- Encloses a greased spur reduction on a robot's side plate and carries a bearing for each of three shafts.
- Datum: wheel axle at the plate's face; (along, up), depth from the plate.
- Shafts: wheel (0, 0), middle (−47.5, 0), input (−66.25, 32.5).
- Gears, in that order: diameter 80, depth 6–13; 60, 17–23, with a 20 mm hub to 26; 19, 16–24.
- Bearings: 28 × 7 from depth 26; 16 × 5 from 26.5; 16 × 5 from 24.5. The middle one takes 310 N.
- The wheel's shaft is hollow and ends inside. The flippers' 15 mm shaft runs through it and passes out through the 28 mm bearing; the input shaft passes out through an 8 × 14 × 4 lip seal.
- Plate: M4 screws at (22.5, ±39), (−67.9, −29.1), (−69.2, 49.2); 4 mm dowels at (45, 0), (−82.5, −6.2).
- A belt case mounts at depth 34: M4 at (−62.7, −7.8), (−36.3, 56.7), (−104.9, 44.3); dowels at (−31.4, 48.7), (−99.3, 52.3).
- 40 a year.

The case has to hold three bearings in line with the plate, so all seats and the room are milled from one side of a 6061 block. A casting would need a pattern, and still this machining, for 40 pieces.

The room follows the gears with 1 mm to spare round the largest and 1.5 mm round the next, inside 2.5 mm walls. Its floor is stepped: 3 mm at the deepest, 7.5 and 9.5 mm where bearing seats need depth. The middle seat is blind, which keeps grease in without a seal. The 28 mm bearing has an open 25 mm hole behind it and no lip seal, so it must be a sealed one. The belt case's inner M4 hole runs through into the room, so its screw must be set in thread sealant. 310 N on a 16 × 5 mm seat is only 4 MPa.

The small bearings slide in their seats, so the case comes off by hand; the 28 mm one is a light press fit. One plate dowel has a round hole and the other a slot pointing at it, so a small error in their distance doesn't jam the case. Ribs run out to the belt case's outer screws.

CAD program (FreeCAD, mm):

```python
"""Gear case.

Seen from the plate, x runs along and y up, with the wheel axle at (214.5, 80).
z = 0 is the belt case's face and z = 34 the plate's, so a depth from the plate is 34 - z.
"""

import math
import FreeCAD as App
import Part
from FreeCAD import Vector


def polar(radius, angle, centre=(0, 0)):
    return centre[0] + radius * math.cos(math.radians(angle)), centre[1] + radius * math.sin(math.radians(angle))


AXLE_Y, AXLE_Z = 214.5, 80
DRIVE = (AXLE_Y, AXLE_Z)
INNER_X = 137
SHAFT_BEARING = (15, 28, 7)
GEAR_BEARING = (8, 16, 5)
MODULE = 1
FIRST_TEETH, LAY_TEETH, SECOND_TEETH, HUB_TEETH, FIRST_ANGLE = 17, 58, 17, 78, 120
LAY = (AXLE_Y - MODULE * (SECOND_TEETH + HUB_TEETH) / 2, AXLE_Z)
FIRST = polar(MODULE * (FIRST_TEETH + LAY_TEETH) / 2, FIRST_ANGLE, LAY)
BELT_SPAN, BELT_ANGLE = 67.6, 39
MOTOR = polar(-BELT_SPAN, BELT_ANGLE, FIRST)
ALONG_BELT = App.Placement(Vector(*MOTOR, 0), App.Rotation(Vector(0, 0, 1), BELT_ANGLE))
GEAR_CASE_X = 103
WALL = 3
CASE_WALL = 2.5
GEAR_ROOM = [(*DRIVE, 41), (*LAY, 31.5), (*FIRST, 13)]
GEAR_SCREWS = [polar(45, 60, DRIVE), polar(45, -60, DRIVE), polar(35.5, -125, LAY), polar(17, 100, FIRST)]
GEAR_DOWELS = [polar(45, 0, DRIVE), polar(35.5, -170, LAY)]
LAY_SHAFT_X = 105.5
GEAR_SEAL = (8, 14, 4)
BELT_ROOM = [(0, 0, 12), (BELT_SPAN, 0, 34)]
BELT_CASE_SCREWS = [(45, -33.5), (BELT_SPAN + 38.5, 0), (45, 33.5)]
BELT_CASE_DOWELS = [polar(38.5, angle, (BELT_SPAN, 0)) for angle in (-14, 110)]
M4_DEPTH = 8
DOWEL_DEPTH = 6.5
DOWEL_SLOT = (4.03, 4.8)  # width and length: one dowel places a case, and the other, in this slot, only keeps it from turning
GRIP = 0.015
COARSE = {3: 0.5, 4: 0.7, 5: 0.8, 6: 1, 8: 1.25, 12: 1.75}


def wraps(*circles):
    """The arcs of the convex outline round circles (x, y, radius), anticlockwise: circle, first angle, turn, next circle."""
    def leave(now, angle):
        ways = [((math.degrees(math.atan2(c[1] - now[1], c[0] - now[0]) - math.acos((now[2] - c[2]) / gap)) - angle) % 360, c)
                for c in circles if (gap := math.dist(now[:2], c[:2])) > abs(now[2] - c[2])]
        return min(ways)
    now = max(circles, key=lambda c: polar(c[2], 1, c)[0] + polar(c[2], 1, c)[1] * math.tan(math.radians(1)))
    turn, now = leave(now, 1)
    angle, total, arcs = 1 + turn, 0, []
    while total < 359.99:
        turn, following = leave(now, angle)
        arcs.append((now, angle, turn, following))
        angle, total, now = angle + turn, total + turn, following
    return arcs


def hull(*circles):
    """The convex outline round circles (x, y, radius)."""
    if len(circles) == 1:
        x, y, radius = circles[0]
        return Part.Face(Part.Wire([Part.Circle(Vector(x, y, 0), Vector(0, 0, 1), radius).toShape()]))
    edges = []
    for now, angle, turn, following in wraps(*circles):
        edges.append(Part.Arc(*(Vector(*polar(now[2], angle + f * turn, now), 0) for f in (0, 0.5, 1))).toShape())
        edges.append(Part.makeLine(Vector(*polar(now[2], angle + turn, now), 0),
                                   Vector(*polar(following[2], angle + turn, following), 0)))
    return Part.Face(Part.Wire(edges))


def grown(circles, by):
    return [(x, y, r + by) for x, y, r in circles]


def ears(places, radius=4.5):
    return [(x, y, radius) for x, y in places]


def eased(outlines, radius):
    """The hulls of several lists of circles as one flat shape, whose inside corners have that radius."""
    swollen = [hull(*grown(circles, radius)).extrude(Vector(0, 0, -1)) for circles in outlines]
    body = swollen[0].multiFuse(swollen[1:]).removeSplitter()
    top = max(body.Faces, key=lambda f: f.CenterOfMass.z)
    return Part.Face(top.OuterWire).makeOffset2D(-radius).Faces[0]


def bore(place, z, diameter, depth, lead_in=0):
    """A flat-bottomed hole down from z."""
    x, y = place
    tools = [Part.makeCylinder(diameter / 2, depth, Vector(x, y, z - depth))]
    if lead_in:
        tools.append(Part.makeCone(diameter / 2, diameter / 2 + lead_in, lead_in, Vector(x, y, z - lead_in)))
    return tools


def tapped(place, z, diameter, depth):
    """A blind thread, drilled two pitches deeper."""
    return bore(place, z, diameter, depth) + bore(place, z, diameter - COARSE[diameter], depth + 2 * COARSE[diameter])


def dowel_slot(dowels):
    """The slot for the first of two dowels, which points at the second."""
    (x, y), (u, v) = dowels
    width, length = DOWEL_SLOT
    return hull(*ears([polar(s * (length - width) / 2, math.degrees(math.atan2(v - y, u - x)), (x, y)) for s in (1, -1)], width / 2))


def dowel_seats(z, dowels):
    """A slot and a reamed hole, down from a case's joint face."""
    slot = dowel_slot(dowels).translated(Vector(0, 0, z - DOWEL_DEPTH)).extrude(Vector(0, 0, DOWEL_DEPTH))
    return [slot] + bore(dowels[1], z, 4, DOWEL_DEPTH)


def on_plate(circles):
    """Circles laid out along the flat belt, as they lie on the side plate."""
    placed = []
    for u, v, r in circles:
        p = ALONG_BELT.multVec(Vector(u, v, 0))
        placed.append((p.x, p.y, r))
    return placed


GEAR_CASE_H = INNER_X - GEAR_CASE_X
CASE_BLEND, BELT_WALL = 8.5, grown(BELT_ROOM[1:], CASE_WALL) + ears(BELT_CASE_SCREWS + BELT_CASE_DOWELS)
BELT_CASE_HOLES, BELT_CASE_PINS = ([c[:2] for c in on_plate(ears(places))] for places in (BELT_CASE_SCREWS, BELT_CASE_DOWELS))
LIP, SEAT_BOSS_D, GEAR_WELL = 1, SHAFT_BEARING[1] + 2 * WALL, [(*DRIVE, 39.5), (*LAY, 27)]
LAY_SEAT_Z, FIRST_SEAT_Z = LAY_SHAFT_X - GEAR_CASE_X, GEAR_SEAL[2] + 0.5
GEAR_LEDGE, GEAR_PAD_H = FIRST_SEAT_Z + GEAR_BEARING[2], LAY_SEAT_Z + GEAR_BEARING[2]
GEAR_SEATS = [(DRIVE, SHAFT_BEARING[1] - GRIP, LIP + SHAFT_BEARING[2], LIP, SHAFT_BEARING[1] - 3, -1),
              (LAY, GEAR_BEARING[1], GEAR_PAD_H, LAY_SEAT_Z, GEAR_BEARING[1] - 3, LAY_SEAT_Z - 0.5),
              (FIRST, GEAR_BEARING[1], GEAR_LEDGE, FIRST_SEAT_Z, GEAR_SEAL[1], -1)]


def gear_wall(*lobes):
    return eased([grown(GEAR_ROOM, CASE_WALL), *[[ear] for ear in ears(GEAR_SCREWS + GEAR_DOWELS)], *lobes], CASE_BLEND)


def gear_pads():
    """The wall, with a rib out to each of the belt case's outer screws and its dowel."""
    return gear_wall(*[ears([screw, pin, FIRST]) for screw, pin in zip(BELT_CASE_HOLES[1:], BELT_CASE_PINS)])


def gear_floor():
    return gear_wall(on_plate(BELT_WALL))


def gear_well():
    """The deepest part of the room, less a tongue with the lay shaft's seat and the belt case's inner screw."""
    (x, y), screw, radius = LAY, BELT_CASE_HOLES[0], 5.5
    tongue = [(x, y, GEAR_BEARING[1] / 2 + WALL), (2 * screw[0] - x, 2 * screw[1] - y, 5)]
    # drawn smaller by the corner radius, then offset back out to round the corners
    core = hull(*grown(GEAR_WELL, -radius)).cut(hull(*grown(tongue, radius))).Faces[0]
    return Part.Face(core.OuterWire).makeOffset2D(radius).Faces[0]


def make_gear_case():  # shut against the belt by a lip seal, a blind seat and the belt case's inner screw
    layers = [outline.extrude(Vector(0, 0, height))
              for outline, height in ((gear_floor(), WALL), (gear_pads(), GEAR_PAD_H), (gear_wall(), GEAR_CASE_H))]
    case = layers[0]
    for layer in layers[1:]:
        case = case.fuse(layer).removeSplitter()
    for outline, floor in ((hull(*GEAR_ROOM), GEAR_LEDGE), (hull(*GEAR_WELL), GEAR_PAD_H), (gear_well(), WALL)):
        case = case.cut(outline.translated(Vector(0, 0, floor)).extrude(Vector(0, 0, GEAR_CASE_H))).removeSplitter()
    case = case.fuse(Part.makeCylinder(SEAT_BOSS_D / 2, LIP + SHAFT_BEARING[2], Vector(*DRIVE, 0))).removeSplitter()

    holes = []
    for centre, seat, mouth, floor, way_d, way_floor in GEAR_SEATS:
        holes += bore(centre, mouth, seat, mouth - floor, 0.5)
        holes += bore(centre, mouth, way_d, mouth - way_floor)
    for place in GEAR_SCREWS:
        holes += tapped(place, GEAR_CASE_H, 4, M4_DEPTH)
    holes += dowel_seats(GEAR_CASE_H, GEAR_DOWELS)
    for place in BELT_CASE_HOLES + BELT_CASE_PINS:
        holes += bore(place, GEAR_PAD_H, 4, GEAR_PAD_H)
    for hole in holes:
        case = case.cut(hole)
    return case.removeSplitter()


result = make_gear_case()
Part.show(result)
```
